- Closes a child's finger under air pressure and opens it under suction.
- It lies with its axis 11 mm over a 1.5 mm cloth strip that bends but does not stretch. Its ends turn 20 degrees to each other with the finger straight and 120 in the fist.
- The moving part is 42 mm long on the axis at mid-stroke.
- Rear end: pushes over a spigot with a 9.9 mm shank and a 10.5 mm crest, 6.2 mm long, and sits in an 11.5 mm seat.
- Front end: shut. It is held by a 1.3 mm lip with a 9.1 mm hole, 0.25 mm from the moving part, in an 11.7 mm pocket that ends at 8.2 mm.
- Middle: six turns of thread round the middle root, sewn through the strip, hold the folds down so that they neither arch nor squirm under pressure.
- The neighbouring actuator is 22.5 mm away, centre to centre.
- 100 kPa working, 150 kPa at most, 70 kPa suction. At 100 kPa at least 0.05 N m must remain in the fist.
- Volume: 50,000 a year.

Between straight and fist the axis must lengthen by 1.75 rad × 11.75 mm = 20.5 mm, half of its rest length. Twelve V-shaped folds at 3.5 mm pitch share that, 0.85 mm each either way from rest.

Crest 18 mm and root 11 mm give 156 mm², so 16 N at 100 kPa, and still clear the neighbour by 4.5 mm. The wall is 0.42 mm in an EVA-copolymer grade of LDPE, about half as stiff as plain LDPE. I estimate 0.06 to 0.08 N m left in the fist, to be measured.

It is blown with 70 degrees of curl, the middle of its travel, so the folds bend only 50 degrees either way. That needs suction blow moulding, because a parison won't hang round a bend.

The rear neck has two rings; the spigot's crest snaps into the wider one. The front is pinched shut in the mould, with a 9 mm groove for the lip. Rounding at crest and root, R 0.9 and R 0.5, spreads the strain.

The part in build123d (millimetres):

```python
"""Finger bellows."""

import functools
import math
from build123d import *

PLAY = 0.1
CREST_D, ROOT_D, PITCH, CREST_R, ROOT_R = 18, 11, 3.5, 0.9, 0.5
BELLOWS_WALL = 0.42  # a fold takes 3.6 N for each mm
FINGER_FOLDS = 12
FINGER_BEND = 70
CUFF_D, NECK_BORE, NECK_END, RINGS = 11.5, 9.4, 8.4, ((0.7, 2.1), (3.7, 5.9))
GROOVE_D = NECK_BORE + 2 * BELLOWS_WALL
TIP_GROOVE_D, TIP_RING_PITCH, TIP_END = 9, 2.8, 8.1
END_PLAY = 0.25
LIP_THICK = 1.3


def along(length, bend, s):
    """The place s along a bellows that starts at the origin towards -y and curls down; straight before and after its folds."""
    r, folds = length / math.radians(bend), min(max(s, 0), length)
    return Pos(0, 0, -r) * Rot(bend * folds / length, 0, 0) * Pos(0, folds - s, r)


def rounded_path(corners, closed=True):
    """Lines and arcs through corners (u, v) or (u, v, radius)."""
    points, ends, edges = [Vector(*c[:2]) for c in corners], [], []
    for k, (p, corner) in enumerate(zip(points, corners)):
        if len(corner) < 3 or not closed and k in (0, len(points) - 1):
            ends.append((p, None, p))
            continue
        a, b = (points[k - 1] - p).normalized(), (points[(k + 1) % len(points)] - p).normalized()
        half = math.radians(a.get_angle(b)) / 2
        reach = corner[2] / math.tan(half)
        ends.append((p + a * reach, p + (a + b).normalized() * (corner[2] / math.sin(half) - corner[2]), p + b * reach))
    for k, (first, middle, last) in enumerate(ends):
        if middle is not None:
            edges.append(Edge.make_three_point_arc(first, middle, last))
        following = ends[(k + 1) % len(ends)][0]
        if (closed or k < len(ends) - 1) and (following - last).length > 1e-6:
            edges.append(Edge.make_line(last, following))
    return Wire(edges)


HALF_WALL = BELLOWS_WALL / 2


def fold_corners(folds):
    """Corners (distance, radius, rounding) of the wall's middle line through the folds, and where an end flank comes down to a diameter."""
    root, crest = ROOT_R + HALF_WALL, CREST_R - HALF_WALL
    low, high = ROOT_D / 2 + ROOT_R, CREST_D / 2 - CREST_R
    flank = math.atan2(PITCH / 2, high - low) - math.asin((root + crest) / math.hypot(PITCH / 2, high - low))
    low, high = low - root / math.sin(flank), high + crest / math.sin(flank)
    corners = [(k * PITCH / 2, *((high, crest) if k % 2 else (low, root))) for k in range(1, 2 * folds)]
    return corners, lambda d: (-(d / 2 - HALF_WALL - low) * math.tan(flank), d / 2 - HALF_WALL)


def ring_corners(s, groove_d):
    """One side of a ring, rising from a groove at s from the folds."""
    return [(s, groove_d / 2 - HALF_WALL), (s + 0.2, CUFF_D / 2 - HALF_WALL)]


def groove_corners(s):
    """The other side, falling to a groove at s."""
    return [(s - 0.2, CUFF_D / 2 - HALF_WALL), (s, GROOVE_D / 2 - HALF_WALL)]


def cuff_corners(end):
    return [*[corner for rise, fall in RINGS for corner in (*ring_corners(rise, GROOVE_D), *groove_corners(fall))], (end, GROOVE_D / 2 - HALF_WALL)]


def tip_corners():
    first = END_PLAY + LIP_THICK + PLAY + HALF_WALL
    second = first + TIP_RING_PITCH
    return [*ring_corners(first, TIP_GROOVE_D), *groove_corners(second - 0.9), *ring_corners(second, GROOVE_D), (TIP_END - HALF_WALL, CUFF_D / 2 - HALF_WALL)]


def bellows_body(folds, bend, closed, side):
    """All inside a bellows' outer (side 1) or inner (side -1) skin, lofted through circles. The inner one runs out through the necks."""
    length = folds * PITCH
    corners, foot = fold_corners(folds)
    cuff = [(s, r, 0.3) for s, r in (foot(GROOVE_D), *cuff_corners(NECK_END + (side < 0)))]
    *tip, cap = [foot(TIP_GROOVE_D), *tip_corners()]
    tip = [*[(s, r, 0.3) for s, r in tip], (*cap, 0.8), (cap[0], 0)]
    line = rounded_path([*[(-s, *c) for s, *c in cuff[::-1]], *corners, *[(length + s, *c) for s, *c in (tip if closed else cuff)]], closed=False).order_edges()

    def circle(edge, part):
        p, out = edge @ part, Vector(0, 0, side * HALF_WALL).cross(edge % part)
        return Wire.make_circle(p.Y + out.Y, Plane(along(length, bend, p.X) * Pos(0, -out.X, 0) * Rot(90, 0, 0)))

    runs = [[circle(edge, k / steps) for k in range(steps + 1)] for edge in (line[:-1] if closed else line) for steps in [1 if edge.geom_type == GeomType.LINE else 4]]
    skin = [face for run in runs for face in Shell.make_loft(run, ruled=len(run) == 2).faces()]
    with BuildPart() as body:
        add(Solid(Shell([*skin, Face(runs[0][0]), Face(runs[-1][-1])])).fix(), clean=False)
    return body.part


@functools.cache
def make_bellows(folds, bend, closed):
    with BuildPart() as bellows:
        add(bellows_body(folds, bend, closed, 1), clean=False)
        add(bellows_body(folds, bend, closed, -1), mode=Mode.SUBTRACT, clean=False)
    return bellows.part


result = make_bellows(FINGER_FOLDS, FINGER_BEND, True)
```
